One half of a small tail fin's surface, from root fairing to tip: the lower side on the left fin, and the upper side on the right. Positions are s outward along the fin and y aft.

- Spans s 56 to 455. Leading edge y 1,187 to 1,321, trailing edge y 1,421 to 1,477.
- Symmetrical section, about 10 percent thick.
- Meets the other half on the chord plane, and is bonded to it and to ribs at s 61 and 420.
- A control surface turns 25 degrees each way behind it. Its hinge is 36 mm ahead of the trailing edge, and its round nose has a radius of 4.8 mm.
- The fin must be closed ahead of that nose.
- Air load on the whole fin: about 23 N at 22 m/s.
- Two per aircraft, 80 a year.

Split on the chord plane, half a fin is an open shell only about 12 mm deep, and it lifts straight off a plug. Polycarbonate sheet formed to 0.9 mm suits that shape and 80 a year. A fin spar and ribs inside take the 23 N to the root. The skin has to hold its form and bring the load to the ribs, which are 359 mm apart. With all of it between them, the bending moment is 23 × 359 / 8, or about 1,030 N mm. Halfway along, the closed section has a modulus of about 1,850 mm³, so the stress is about 0.6 MPa. Polycarbonate yields at about 60 MPa, but sheet this thin buckles long before that. Behind its thickest point the skin has a radius of about 900 mm, and with a modulus of 2,300 MPa such a shell buckles in practice at about 0.3 × 2,300 × 0.9 / 900, or 0.7 MPa.

That leaves little in hand, so the first fin must carry 23 N, spread over it, without a buckle before any fin flies. If it buckles, a foam web must go in from rib to rib, bonded to both halves just behind the spar. It cuts the free width to about 85 mm, and even flat sheet of that width holds to 3.8 × 2,300 × (0.9 / 85)², or about 1 MPa.

The rear edge would be the weak one, as the section stops short of the control surface. I turn the sheet inward there as a web to the chord plane, where it meets the other half. The web closes the fin and stiffens the edge in the same forming. It leans 3 degrees so that it releases from the plug.

The skin ends 43.3 mm ahead of the trailing edge. With the web's lean and the hinge's sweep, that leaves about 1.7 mm to the control surface's nose. The nose is round about its hinge, so the gap stays the same as it turns.

The model, in build123d:

```python
"""Fin skin B."""

import math
from bisect import bisect
from build123d import *

GLUE = 0.15  # bond line
DRAFT = 3
TAIL_FOIL = [(s, h, -h) for s, h in ((0, 0), (0.5, 0.9), (2, 1.7), (5, 2.6), (10, 3.5), (18, 4.4), (28, 4.9), (40, 4.9), (52, 4.4), (64, 3.7), (76, 2.6), (88, 1.3), (100, 0))]
SKIN = 0.9
TAIL_ROOT, TAIL_SEAM, TAIL_LEAD, TAIL_TRAIL, TAIL_SWEEP, RUDDER_SWEEP = 56, 455, 1187, 1421, 18.6, 8
RUDDER_CHORD = 36


def tan(degrees):
    return math.tan(math.radians(degrees))


def between(rows, where):
    """A table's columns at any value of its first one, on curves that never overshoot the rows."""
    k = min(max(bisect([r[0] for r in rows], where) - 1, 0), len(rows) - 2)
    width = rows[k + 1][0] - rows[k][0]
    t = (where - rows[k][0]) / width

    def slope(i, column):
        near = [(b[column] - a[column]) / (b[0] - a[0]) for a, b in zip(rows[max(i - 1, 0):i + 1], rows[max(i - 1, 0) + 1:i + 2])]
        return 2 * near[0] * near[-1] / (near[0] + near[-1]) if near[0] * near[-1] > 0 else 0

    return [(1 + 2 * t) * (1 - t) ** 2 * rows[k][c] + t * (1 - t) ** 2 * width * slope(k, c) + t * t * (3 - 2 * t) * rows[k + 1][c] + t * t * (t - 1) * width * slope(k + 1, c)
            for c in range(1, len(rows[0]))]


def closed(*parts):
    """A wire through edges and points, joined by straight lines."""
    ends = [(p @ 0, p @ 1) if isinstance(p, Edge) else (Vector(p), Vector(p)) for p in parts]
    edges = []
    for part, (_, end), (start, _) in zip(parts, ends, ends[1:] + ends[:1]):
        edges += [part] * isinstance(part, Edge) + ([Edge.make_line(end, start)] if (end - start).length > 1e-6 else [])
    return Wire(edges)


def curve(points, first, last):
    return Edge.make_spline(points, [first, last], parameters=list(range(len(points))), scale=False)


def foil_sides(table, lead, trail, grow, short=0):
    """Upper and lower side as (y, z), nose to tail: grow outside the skin's inner face, and ending short of the trailing edge."""
    chord, sides = trail - lead - 2 * SKIN, []
    last = 100 - 100 * max(short - SKIN, 0) / chord
    rooted = [(math.sqrt(r[0]), *r[1:]) for r in table]
    stations = [s if s <= 40 else 40 + (s - 40) * (last - 40) / 60 for s, _, _ in table]
    for column, way in ((0, 1), (1, -1)):
        def spot(s):
            return Vector(lead + SKIN + chord * s / 100, chord * between(rooted, math.sqrt(s))[column] / 100)

        along = [Vector(0, way)] + [(spot(s + 0.05) - spot(s - 0.05)).normalized() for s in stations[1:]]
        points = [spot(s) + Vector(-t.Y, t.X) * way * grow for s, t in zip(stations, along)]
        if grow > 0 and not short:
            points[-1] += along[-1] * (trail - points[-1].X)
        sides.append([(p.X, p.Y) for p in points])
    return sides


def foil_edge(x, side, backward=False):
    points = [Vector(x, y, z) for y, z in side]
    nose, tail = Vector(0, 0, points[1].Z - points[0].Z), points[-1] - points[-2]
    return curve(points[::-1], -tail, -nose) if backward else curve(points, nose, tail)


def tail_edges(s):
    return TAIL_LEAD + (s - TAIL_ROOT) * tan(TAIL_SWEEP), TAIL_TRAIL + (s - TAIL_ROOT) * tan(RUDDER_SWEEP)


RUDDER_NOSE = RUDDER_CHORD * TAIL_FOIL[-3][1] / (100 - TAIL_FOIL[-3][0]) + SKIN
FIN_SHORT = RUDDER_CHORD + RUDDER_NOSE + 2.5
FIN_ENDS = (TAIL_ROOT + GLUE, TAIL_SEAM - GLUE)


def fin_side(s, upper, grow):
    """One side of a fin, and the foot of the web that closes it ahead of the ruddervator."""
    side = foil_sides(TAIL_FOIL, *tail_edges(s), grow, FIN_SHORT + SKIN - grow)[not upper]
    return side, Vector(s, side[-1][0] + abs(side[-1][1]) * tan(DRAFT), 0)


upper = False

sections = []
for s in FIN_ENDS:
    (outside, heel), (inside, inner_heel) = (fin_side(s, upper, grow) for grow in (SKIN, 0))
    sections.append(closed(foil_edge(s, outside), heel, inner_heel, foil_edge(s, inside, True)))
with BuildPart() as piece:
    add(Solid.make_loft(sections, True))

result = piece.part
```
